A progressive die needs one punch this year to cut an arched opening in 1.5 mm mild steel strip, 2,400 times an hour and at least 80,000 times between sharpenings. From the station's datum the opening's corners lie at (0, 6), (2, −2), (32, 13) with radius 8, (48, 7) with 14, (58, −8), (64, −5), (57, 9) with 30 and (38, 26) with 22, all in mm, and the others may have a radius of 1.5. The punch bears on a backing plate 62 mm above the die face in the shut die, must enter the die by 1 mm, and passes a 25 mm punch plate directly under the backing plate and a 25 mm stripper, both cut to suit it; cutting takes 160 mm × 1.5 mm × 320 N/mm² = 77 kN, and a tenth of that may pull on it as it leaves the strip.

The punch keeps the opening's outline over its whole working length, so it can be ground back without changing the cut. It is 63 mm long: 62 mm to the die face and 1 mm into the die. Its section is about 625 mm², so cutting presses it with 77,000 / 625 = 123 N/mm².

D2 is hardened for edge life, its ends are ground, and the outline is wire cut afterwards, so that hardening can't distort it.

A hardened punch is awkward to thread, so it hangs by two heads instead. They stand out 2 mm, are 5 mm thick, and lie on straight stretches of the two sides that run from (64, −5) and from (38, 26), where the wire can leave them as ribs. Their lengths of 5 and 20 mm give about 10 and 40 mm² to bear on. The strip's pull centres about 21 mm from the middle of the long head and 30 mm from that of the short one, so the short head takes the higher pressure: 7,700 × 21 / 51 = 3,200 N, or 320 N/mm², against about 110 N/mm² under the long one. That is half of the 650 N/mm² or so at which a punch plate of quenched and tempered 42CrMo4 yields. A small groove under each head clears the edge of its seat.

The model, in FreeCAD:

```python
"""Arch punch. x and y run from the station's datum; z = 0 is the face that bears on the backing plate, and the cutting end lies below it at z = -63."""

import math
import FreeCAD as App
import Part
from FreeCAD import Vector

UNDERCUT_W, UNDERCUT, UNDERCUT_R = 2, 0.4, 0.5  # width, depth and radius of the groove that a grinding wheel runs out in
PITCH = 108
EDGE_R = 1.5  # corners of a cutting outline that give no radius of their own
TRIM = [(0, 6), (2, -2), (32, 13, 8), (48, 7, 14), (58, -8), (64, -5), (57, 9, 30), (38, 26, 22)]  # outline (x, y, radius), anticlockwise
HEADS = [(5, 3, 8), (7, 18, 38)]  # the corner at which the side begins, and from where to where along it
HEAD_OUT = 2
HEAD_R = 0.8
PUNCH_L = 63
HEAD_T = 5


def rectangle(x0, x1, y0, y1):
    return [(x0, y0), (x1, y0), (x1, y1), (x0, y1)]


def side_angle(outline, k):
    (x0, y0, *_), (x1, y1, *_) = outline[k], outline[(k + 1) % len(outline)]
    return math.degrees(math.atan2(y1 - y0, x1 - x0))


def beside_side(outline, k, along, out=0):
    """The point that lies so far along the side from corner k of an anticlockwise outline, and so far outside it."""
    (x, y, *_), way = outline[k], math.radians(side_angle(outline, k))
    return (x + along * math.cos(way) + out * math.sin(way), y + along * math.sin(way) - out * math.cos(way))


def with_heads(outline, heads):
    corners = []
    for k, corner in enumerate(outline):
        spans = [rectangle(0, HEAD_OUT, start, end) for side, start, end in heads if side == k]
        corners += [corner, *[(*beside_side(outline, k, along, out), HEAD_R) for span in spans for out, along in span]]
    return corners


def profile(corners, radius=0):
    """The face inside corners (x, y) or (x, y, radius)."""
    points = [Vector(c[0], c[1], 0) for c in corners]
    radii = [(*c, radius)[2] for c in corners]
    bends = []  # start, middle and end of the arc at each corner
    for k, (p, r) in enumerate(zip(points, radii)):
        if r == 0:
            bends.append((p, p, p))
            continue
        back = (points[k - 1] - p).normalize()
        ahead = (points[(k + 1) % len(points)] - p).normalize()
        half = back.getAngle(ahead) / 2
        tangent = r / math.tan(half)
        middle = p + (back + ahead).normalize() * (r / math.sin(half) - r)
        bends.append((p + back * tangent, middle, p + ahead * tangent))
    edges = []
    for k, (start, middle, end) in enumerate(bends):
        if radii[k]:
            edges.append(Part.Arc(start, middle, end).toShape())
        edges.append(Part.LineSegment(end, bends[(k + 1) % len(bends)][0]).toShape())
    return Part.Face(Part.Wire(edges))


def under_head(length):
    """What is cut from under a head, in (out from the side, z), with an undercut at the root."""
    far, groove = 2 * HEAD_OUT, -HEAD_T - UNDERCUT_W
    return [(far, -HEAD_T), (-UNDERCUT, -HEAD_T, UNDERCUT_R), (-UNDERCUT, groove + UNDERCUT, UNDERCUT_R), (0, groove), (0, -length - 1), (far, -length - 1)]


def headed_prism(outline, heads, length):
    prism = profile(with_heads(outline, heads), EDGE_R).extrude(Vector(0, 0, -length))
    for k, *_ in heads:
        across = App.Placement(
            Vector(*outline[k][:2], 0),
            App.Rotation(Vector(0, 0, 1), side_angle(outline, k) - 90) * App.Rotation(Vector(1, 0, 0), 90))
        waste = profile(under_head(length)).translated(Vector(0, 0, -2 * PITCH)).extrude(Vector(0, 0, 4 * PITCH))
        prism = prism.cut(waste.transformed(across.toMatrix())).removeSplitter()
    return prism


result = headed_prism(TRIM, HEADS, PUNCH_L)
Part.show(result)
```
